A small gearmotor tilts our inspection camera through a gear train, and I need the first gear on its shaft. The shaft is 3 mm with a flat 1.0 from the centre.

The gear it meets is acetal, module 1, 42 teeth, 20° pressure angle, 4 mm wide, on an axis 30 mm away. Both run in a pocket 5 mm deep; the shaft's end stands 0.5 below the pocket's rim, and the mating gear has 0.5 free on each side. Peak torque on the motor's shaft is 0.43 N m, in both directions, at about 12 rpm. The pocket is sealed and dry. The shaft has no thread or groove to hold anything on. We need 150 a year.

Centre distance and mate leave one tooth count: 2 × 30 - 42 = 18. Tooth load is 0.43 / 0.009 = 48 N, which bends a tooth 4 wide at about 39 MPa.

The bore decides the material. Torque goes through a flat just over 2 mm wide, and at the peak its edge sees some 260 MPa, several times what acetal bears. Brass C360 takes far more, hobs cleanly and runs well against the acetal gear. Retaining compound fills the 0.05 clearance, shares that load, and holds the pinion on a shaft that has nothing else to hold it.

The bore is 3.05 with its flat at 1.03. The gear is a plain disc 4 wide, with no hub, since the pocket leaves only 0.5 at each face. The teeth are cut 0.08 thin for backlash, so the pair won't bind when the acetal swells or warms.

The model, in CadQuery:

```python
"""Tilt pinion. Z runs along the motor's shaft and out of the pocket, whose floor is at z = 31 and whose rim is at z = 36."""

from math import acos, cos, pi, radians, sin, sqrt, tan
import cadquery as cq

TILT_MODULE = 1
PINION_TEETH = 18
TILT_GEAR = (31.5, 35.5)
PINION_BORE = 3.05
PINION_FLAT = 1.03


def level(z):
    return cq.Workplane("XY").workplane(offset=z)


def flatted(plane, d, flat):
    """A circle with one flat, toward +X."""
    v = sqrt((d / 2) ** 2 - flat**2)
    return plane.moveTo(flat, -v).lineTo(flat, v).threePointArc((-d / 2, 0), (flat, -v)).close()


def flank(module, teeth, backlash):
    """Radius and half angle along a 20 degree involute tooth, from root to tip."""
    pitch = module * teeth / 2
    base, root, tip = pitch * cos(radians(20)), pitch - 1.25 * module, pitch + module
    roll = lambda r: tan(acos(base / r)) - acos(base / r)
    half = lambda r: (pi * module / 2 - backlash) / (2 * pitch) + roll(pitch) - roll(max(r, base))
    return [(r, half(r)) for r in (root + (tip - root) * k / 5 for k in range(6))]


def toothed(plane, teeth, side_points):
    """A gear's outline from (radius, half angle) along one flank; a tooth points along +X."""
    spot = lambda r, a: (r * cos(a), r * sin(a))
    step, shape = 2 * pi / teeth, plane
    (root, foot), (tip, land) = side_points[0], side_points[-1]
    for a in (k * step for k in range(teeth)):
        shape = (
            shape.spline([spot(r, a - h) for r, h in side_points])
            .threePointArc(spot(tip, a), spot(tip, a + land))
            .spline([spot(r, a + h) for r, h in side_points[::-1]])
            .threePointArc(spot(root, a + step / 2), spot(root, a + step - foot))
        )
    return shape.close()


def backlash(module):
    return round(0.08 * module, 2)


def gear_outline(plane, module, teeth):
    return toothed(plane, teeth, flank(module, teeth, backlash(module)))


def make_tilt_pinion():
    z0, z1 = TILT_GEAR
    gear = gear_outline(level(z0), TILT_MODULE, PINION_TEETH).extrude(z1 - z0)
    bore = flatted(level(z0), PINION_BORE, PINION_FLAT).extrude(z1 - z0)
    return gear.cut(bore)


result = make_tilt_pinion()
```
